- Supports one side of a 205 g quadcopter's nose on the ground.
- Datum: ground below the leg's axis, y toward the tail, z up.
- Body floor: underside at z 23.8, 1.3 mm thick. It has a 2.0 mm hole at y −1.4 for a 1.7 x 6 tapping screw driven from above, and a 1.6 mm hole at y +2.4.
- A round camera housing comes within 4.1 mm of the axis on the inboard side.
- A bad landing puts 5 N on the foot, upward or sideways.
- Same part on the left and right; 120,000 a year.
- Grass, grit and hard floors, 5 to 35 °C.

At 5 N, strength hardly sizes this leg; moulding and the screw do. It is an ABS channel with 1.2 mm sides and a 2 mm front, open behind, so below the screw block it has no thick core to sink.

It tapers from 7.8 x 9 mm at the top to 4.9 x 5.4 mm at the foot. Half the top width is 3.9 mm, which clears the camera housing. Just below the screw block, a sideways landing gives 5 × 17.4 = 87 N mm on a modulus of about 52 mm³, or 1.7 MPa.

The top stays solid around a 5.2 mm deep pilot. The screw passes the 1.3 mm floor and enters the leg by the remaining 4.7 mm. Less its 1.4 mm point and the pilot's 0.3 mm lead-in, about 3 mm of full thread bites. One screw alone would let the leg turn, so a 1.4 mm peg enters the second hole and ends just below the floor's upper face.

The leg is symmetrical from left to right, so one tool serves both sides. A shallow groove runs down the front and leaves about 1.2 mm of wall behind it.

CAD program (FreeCAD, mm):

```python
"""Leg."""

import math
import FreeCAD as App
import Part
from FreeCAD import Vector

WALL = 1.2
DRAFT = math.tan(math.radians(0.7))
SPLIT = 23.8  # top of the leg, at the body floor's underside
FRAME_WALL = 1.3  # thickness of the body floor
FLOOR = SPLIT + FRAME_WALL
SHELL_PILOT = 1.35
LEG_TOP = (7.8, 9)
LEG_FOOT = (4.9, 5.4)
LEG_GROOVE = 2.0
LEG_SCREW_Y = -1.4
LEG_PEG_Y = 2.4
LEG_BOSS = 6.4


def both(half):
    """A whole outline from its left half."""
    return [*half, *[(-x, y, r) for x, y, r in reversed(half) if x]]


def oblong(x0, x1, y0, y1, z):
    return Part.makePolygon([Vector(x0, y0, z), Vector(x1, y0, z), Vector(x1, y1, z), Vector(x0, y1, z), Vector(x0, y0, z)])


def outline_edges(corners, z, inset=0.0):
    """The lines and arcs round corners (x, y, radius) at height z, moved inward by inset."""
    bends = []
    for k, (x, y, r) in enumerate(corners):
        before, after = corners[k - 1], corners[(k + 1) % len(corners)]
        here = Vector(x, y, z)
        come = (here - Vector(before[0], before[1], z)).normalize()
        go = (Vector(after[0], after[1], z) - here).normalize()
        turn = math.atan2(come.cross(go).z, come.dot(go))
        inward, way = Vector(-come.y, come.x, 0), math.copysign(1, turn)
        tip = here + (inward - come * math.tan(turn / 2)) * inset
        r = r and max(r - way * inset, 0.15)
        reach = r * abs(math.tan(turn / 2))
        start, end = tip - come * reach, tip + go * reach
        middle = None
        if r:
            centre = start + inward * (way * r)
            middle = centre + (tip - centre).normalize() * r
        bends.append((start, middle, end))
    edges = []
    for (start, middle, end), following in zip(bends, bends[1:] + bends[:1]):
        if middle is not None:
            edges.append(Part.Arc(start, middle, end).toShape())
        if (following[0] - end).Length > 1e-5:
            edges.append(Part.LineSegment(end, following[0]).toShape())
    return edges


def slab(corners, *levels):
    """An outline drawn through levels (height, inset), with flat and conical sides."""
    rings = [outline_edges(corners, z, inset) for z, inset in levels]
    faces = [Part.Face(Part.Wire(rings[0])), Part.Face(Part.Wire(rings[-1]))]
    for low, high in zip(rings, rings[1:]):
        for a, b in zip(low, high):
            if isinstance(a.Curve, Part.Line):
                a0, a1 = [v.Point for v in a.Vertexes]
                b0, b1 = [v.Point for v in b.Vertexes]
                faces.append(Part.Face(Part.makePolygon([a0, a1, b1, b0, a0])))
            else:
                faces.append(Part.makeLoft([Part.Wire([a]), Part.Wire([b])], False, True).Faces[0])
    return Part.Solid(Part.Shell(faces))


def rib(corners, tip, root, draft=DRAFT):
    """An outline that is true at height tip and grows by the draft toward height root."""
    return slab(corners, (tip, 0), (root, -abs(root - tip) * draft))


def turned(x, y, *profile):
    """An upright round body through (radius, height) points."""
    rim = [(0, profile[0][1]), *profile, (0, profile[-1][1]), (0, profile[0][1])]
    face = Part.Face(Part.makePolygon([Vector(r, 0, z) for r, z in rim]))
    return face.revolve(Vector(0, 0, 0), Vector(0, 0, 1), 360).translated(Vector(x, y, 0))


def pilot(x, y, d, mouth, end):
    """A cored hole with a lead-in at its mouth."""
    return turned(x, y, (d / 2 + 0.25, mouth), (d / 2, mouth - 0.3), (d / 2, end))


def across(corners, half):
    """A side outline (y, z) drawn out to both sides along x."""
    points = [Vector(-half, y, z) for y, z in corners]
    return Part.Face(Part.makePolygon(points + points[:1])).extrude(Vector(2 * half, 0, 0))


def leg_section(wide, deep, z):
    """Widest at its middle, where the mould parts."""
    half = wide / 2 - deep / 2 * DRAFT
    return Part.Wire(outline_edges(both([(half, -deep / 2, 0.8), (wide / 2, 0, 0), (half, deep / 2, 0.8)]), z))


def leg_pocket(wall=WALL):
    """The leg is a channel, open behind."""
    (w1, d1), (w0, d0), web = LEG_TOP, LEG_FOOT, 0.8 + wall
    half = lambda z: (w0 + (w1 - w0) * z / SPLIT) / 2 - wall
    low, top, boss = 0.5 + wall, SPLIT - wall, SPLIT - LEG_BOSS + WALL - wall
    front, back = lambda z: web - (d0 + (d1 - d0) * z / SPLIT) / 2, LEG_SCREW_Y + SHELL_PILOT / 2 + wall
    sides = rib(both([(half(low), low, 0.4), (half(top), top, 0.4)]), d1 / 2, -d1)
    sides.rotate(Vector(0, 0, 0), Vector(1, 0, 0), 90)
    return sides.common(across([(front(0), 0), (d1, 0), (d1, SPLIT), (back, SPLIT), (back, boss), (front(boss), boss + 0.1)], w1))


(_, d1), (_, d0), g = LEG_TOP, LEG_FOOT, LEG_GROOVE / 2
leg = Part.makeLoft([leg_section(*LEG_FOOT, 0), leg_section(*LEG_TOP, SPLIT)], True, True)
groove = Part.makeLoft([oblong(-half, half, -6, y, z) for z, half, y in ((-0.1, g + 0.15, 0.7 - d0 / 2), (SPLIT + 0.1, g - 0.15, 0.9 - d1 / 2))], True, True)
leg = leg.cut(groove)
leg = leg.cut(Part.makeBox(2 * g, d1, 1, Vector(-g, -d1 / 2, -0.5)))
leg = leg.cut(leg_pocket())
leg = leg.fuse(turned(0, LEG_PEG_Y, (0.7, SPLIT - 0.5), (0.7, FLOOR - 0.4), (0.5, FLOOR - 0.1)))
leg = leg.cut(pilot(0, LEG_SCREW_Y, SHELL_PILOT, SPLIT, SPLIT - LEG_BOSS + WALL))

result = leg.removeSplitter()
Part.show(result)
```
